A robot's foot pivots on this axle, which is fixed in the foot and turns in two bearings in the shank. Distances in mm from the limb's mid-plane.

1. Bearings: 20 × 37 × 9, at 9.5 to 18.5 on both sides. Their inner rings already have shoulders on the foot bracket and the rope pulley.
2. Foot bracket: bore 20.00, from 2 to 9.5 on the outer side. The axle must stay fixed in it.
3. Rope pulley: bore 20.05, from 2 across to -9.5; it is dowelled to the bracket.
4. Load: ropes and a landing on the sole's edge put up to 3.2 kN on the inner bearing.
5. A sensor beyond the inner end reads a 6 × 2.5 magnet, which must turn with the foot. The outer end may reach 22.
6. Splash and grit; every gram at the foot counts.

Needed: 200 a year.

Because the bracket and the pulley already locate the bearings, the axle needs no collars. It can be almost a plain bar, and both bearings go on from the ends.

I turn it from 7075, 39 mm long. The journals measure 20.01 mm, a light press in the bearings. Only the stretch inside the bracket grows to 20.04 mm, which holds the axle there, with short tapers leading into it.

To save mass a 12 mm bore runs in from the outer end. The pulley has 0.04 mm of play on the axle, so I don't count on its support. The inner bearing's load then acts 16 mm from the bracket: 3,200 × 16 / 684 = 75 MPa in the hollow section. 7075 yields at about 500 MPa, so aluminium is ample.

The bore stops 5 mm short of the magnet's pocket, which is 6.1 mm wide and 3.5 mm deep. The magnet is bonded in and lies 1 mm below the end face, out of reach of knocks. Both journals have 0.5 mm chamfers.

CAD program (CadQuery, mm):

```python
"""Ankle axle."""

import math
import cadquery as cq

PRESS = 0.04
BOND = 0.05
RING_PRESS = 0.01
MAGNET_D, MAGNET_H, MAGNET_SUNK = 6, 2.5, 1
ANKLE_BEARING = (20, 37, 9)
ANKLE_JOURNAL_R = (ANKLE_BEARING[0] + RING_PRESS) / 2
ANKLE_CHEEK = 9.5
ANKLE_BOSS = 20.5
BRACKET_EAR = 2


def turned(profile):
    """Revolves a profile of (radius, z) about the z axis."""
    return cq.Workplane("XZ").polyline(profile).close().revolve(360, (0, 0), (0, 1))


def broken(profile):
    """A turning profile in which each corner (radius, z, size) has become a chamfer."""
    points = []
    for before, corner, after in zip([profile[-1], *profile], profile, [*profile[1:], profile[0]]):
        if len(corner) == 2:
            points.append(corner)
            continue
        for other in (before, after):
            share = corner[2] / math.dist(corner[:2], other[:2])
            points.append((corner[0] + (other[0] - corner[0]) * share, corner[1] + (other[1] - corner[1]) * share))
    return points


def magnet_end(tail):
    """The end of an aluminium shaft's profile, with the pocket of the sensor magnet."""
    return [((MAGNET_D + 2 * BOND) / 2, tail), ((MAGNET_D + 2 * BOND) / 2, tail + MAGNET_SUNK + MAGNET_H), (0, tail + MAGNET_SUNK + MAGNET_H)]


ANKLE_AXLE_END = -ANKLE_CHEEK - ANKLE_BEARING[2]
ANKLE_AXLE = broken([(0, -10), (6, -10), (6, ANKLE_BOSS), (ANKLE_JOURNAL_R, ANKLE_BOSS, 0.5), (ANKLE_JOURNAL_R, ANKLE_CHEEK), ((ANKLE_BEARING[0] + PRESS) / 2, ANKLE_CHEEK - 0.5),
                     ((ANKLE_BEARING[0] + PRESS) / 2, BRACKET_EAR + 0.5), (ANKLE_JOURNAL_R, BRACKET_EAR), (ANKLE_JOURNAL_R, ANKLE_AXLE_END, 0.5), *magnet_end(ANKLE_AXLE_END)])

result = turned(ANKLE_AXLE)
```
